Each ankle of a walking robot is moved by two drives in the shank, which push and pull on the heel through rods. We need the arm between drive and rod, 80 a year. From the drive's output face and axis: the face has a 36 mm recess 2.5 mm deep and six M4 threads on a 44 mm circle. The rod's ball joint is 20 mm wide, sits on an 8 mm shoulder screw with a 30 mm shoulder, and has its centre 55 mm from the axis and 18 mm out from the face. The drive gives 56 N m at peak, in both directions, and swings up to 65 degrees either side of level.

With the arm level, the rod pulls at peak with 56 / 0.055 = 1.02 kN; at 65 degrees, with the rod upright, it pulls with 56 / (0.055 × cos 65°) = 2.41 kN. This acts 10 mm outside the arm, so the pin's seat matters more than the arm itself. The arm is 8 mm of 7075, milled, with round ends of 28 and 9 mm radius joined by tangents.

A 16 mm boss behind the pin lengthens its reamed seat to 10.2 mm. The tilting load then presses the hole with about 125 MPa when the arm is level and about 290 MPa at 65 degrees, still below the alloy's yield of about 500 MPa. The shoulder screw comes from behind, and its shoulder ends 0.2 mm inside the ball, so that the nut clamps it.

The boss and the centring spigot are both 2.2 mm high and are cut at one level. Six sunk M4 screws hold the hub, with 424 N each at peak. The 28 mm hub leaves 1.5 mm outside their heads, and a 30 mm bore takes out idle metal.

CAD program (FreeCAD, mm):

```python
"""Crank."""

import math
import FreeCAD as App
import Part
from FreeCAD import Vector

CLEAR = {2: 2.4, 2.5: 2.9, 3: 3.4, 4: 4.5, 5: 5.5, 6: 6.6, 8: 9.0}  # ISO 273, medium
SUNK_HEAD = 2.24  # ISO 10642, in diameters
LEAD_IN = 0.4
SLIP = 0.06  # off the diameter of a pilot
PILOT = 2.2  # length of a spigot
D17_RECESS = 36  # pilot recess in the output face
D17_LINK = (44, 4, 6)  # screws in the output face: circle, thread, count
CRANK = 55
CRANK_T = 8
CRANK_ENDS = (28, 9)
PIN = 8
PIN_SEAT = CRANK_T + PILOT


def polar(r, angle, x=0.0, y=0.0, z=0.0):
    return Vector(x + r * math.cos(math.radians(angle)), y + r * math.sin(math.radians(angle)), z)


def bolt_circle(circle, count, z=0.0):
    """Places on a circle about Z; the first lies half a pitch from X."""
    start = 180 / count
    return [polar(circle / 2, start + 360 * k / count, z=z) for k in range(count)]


def lever(r0, r1, length):
    """Two round ends, at the origin and at length along the first axis, joined by their tangents."""
    a = math.degrees(math.acos((r0 - r1) / length))
    p, q = [polar(r0, k) for k in (a, 180, -a)], [polar(r1, k, length) for k in (-a, 0, a)]
    edges = [Part.Arc(*p), Part.LineSegment(p[2], q[0]), Part.Arc(*q), Part.LineSegment(q[2], p[0])]
    return Part.Face(Part.Wire([e.toShape() for e in edges]))


def pilot(recess):
    """The spigot that enters a drive's output face."""
    r = (recess - SLIP) / 2
    lead_in = Part.makeCone(r - LEAD_IN, r, LEAD_IN, Vector(0, 0, -PILOT))
    return lead_in.fuse(Part.makeCylinder(r, PILOT - LEAD_IN, Vector(0, 0, LEAD_IN - PILOT)))


def countersink(place, thread, depth):
    top = SUNK_HEAD * thread
    r = CLEAR[thread] / 2
    sink = top / 2 - r
    hole = Part.makeCylinder(r, depth + 0.5, place - Vector(0, 0, depth))
    head = Part.makeCone(r, top / 2 + 0.5, sink + 0.5, place - Vector(0, 0, sink))
    return hole.fuse(head)


crank = lever(*CRANK_ENDS, CRANK).extrude(Vector(0, 0, CRANK_T))
boss = Part.makeCylinder(16 / 2, PILOT, Vector(CRANK, 0, -PILOT))
crank = crank.multiFuse([pilot(D17_RECESS), boss]).removeSplitter()

crank = crank.cut(Part.makeCylinder((D17_RECESS - 6) / 2, CRANK_T + PILOT + 2, Vector(0, 0, -PILOT - 1)))
circle, thread, count = D17_LINK
for place in bolt_circle(circle, count, CRANK_T):
    crank = crank.cut(countersink(place, thread, CRANK_T + 1))
crank = crank.cut(Part.makeCylinder(PIN / 2, PIN_SEAT + 2, Vector(CRANK, 0, -PILOT - 1)))

result = crank.removeSplitter()
Part.show(result)
```
